- Covers and protects the wood round a desk's keyhole, on the lid and on a drawer front.
- The key turns about the datum axis. Its stem is 6 mm thick; its bit is 3 mm thick and reaches 12 mm straight down when it enters.
- The hole in the wood is 8 mm wide and 17 mm high, centred 4.5 mm below the axis.
- The swelling on the key's stem comes within 9.5 mm of the wood's face.
- Fixing must be from the front, into pine.
- It is touched daily by the key, and should look like period brassware with raised rings.
- 80 a year.

Raised rings round a domed middle are quick to turn on a lathe, but the keyhole would then have to be milled separately. Casting forms the rings, the dome and the keyhole at once, so this is an investment casting in brass. All the relief faces one way, which suits a two-part wax die, and the metal is fed from the hidden back.

The plate is 35 mm across and 2 mm thick. It is centred 4.5 mm below the key's axis, because the keyhole runs from 3.6 mm above that axis to 12.5 mm below it. That puts the keyhole in the middle of the dome and covers the hole in the wood all round.

The keyhole is 7.2 mm in diameter, with a slot 4 mm wide that gives the bit 0.5 mm a side. The dome, 19 mm across and 4.5 mm high, surrounds it completely and stays well short of the key's swelling.

Two 1.9 mm holes, 13 mm either side of the centre, take small round-head screws. The two beaded rings leave 3.5 mm between them there, just enough for a 3.2 mm head.

The model, in FreeCAD:

```python
"""Escutcheon."""

import math
import FreeCAD as App
import Part
from FreeCAD import Vector

PLAY = 0.5
SMALL_SCREW_HOLE = 1.9  # clearance hole for a DIN 96 wood screw, with a round head
BIT_R = 12
BIT_T = 3
ROSE_R = 17.5
ROSE_T = 2
BOSS_R, BOSS_EDGE, BOSS_H = 9.5, 3, 4.5
ESCUTCHEON_BEADS = [(10.3, 0.9), (16, 1.3)]
KEYHOLE_D, KEYHOLE_UP, ESCUTCHEON_SCREWS = 7.2, 4.5, (-13, 13)
CUT_H = BOSS_H + 1


def keyhole(diameter):
    slot_h = BIT_R + PLAY
    slot_w = BIT_T + 2 * PLAY
    bit = Part.makeBox(slot_w, slot_h, CUT_H, Vector(-slot_w / 2, -slot_h, 0))
    return Part.makeCylinder(diameter / 2, CUT_H).fuse(bit)


def rose(beads):
    """A round plate with a domed boss and beads round it."""
    edge_r = BOSS_R - PLAY
    rise = BOSS_H - BOSS_EDGE
    dome_r = (edge_r**2 + rise**2) / (2 * rise)
    mid_r = edge_r / 2
    mid_z = BOSS_H - dome_r + math.sqrt(dome_r**2 - mid_r**2)
    top = Vector(0, 0, BOSS_H)
    edge = Vector(edge_r, 0, BOSS_EDGE)
    outline = Part.makePolygon([
        top,
        Vector(0, 0, 0),
        Vector(ROSE_R, 0, 0),
        Vector(ROSE_R, 0, ROSE_T),
        Vector(BOSS_R, 0, ROSE_T),
        edge,
    ])
    dome = Part.Arc(edge, Vector(mid_r, 0, mid_z), top).toShape()
    profile = Part.Face(Part.Wire(outline.Edges + [dome]))
    body = profile.revolve(Vector(0, 0, 0), Vector(0, 0, 1), 360)
    for bead_at, bead_r in beads:
        body = body.fuse(Part.makeTorus(bead_at, bead_r, Vector(0, 0, ROSE_T)))
    return body


plate = rose(ESCUTCHEON_BEADS).translated(Vector(0, -KEYHOLE_UP, 0))
screw_holes = [
    Part.makeCylinder(SMALL_SCREW_HOLE / 2, CUT_H, Vector(x, -KEYHOLE_UP, 0))
    for x in ESCUTCHEON_SCREWS
]

result = plate.cut(keyhole(KEYHOLE_D))
for hole in screw_holes:
    result = result.cut(hole)
result = result.removeSplitter()
Part.show(result)
```
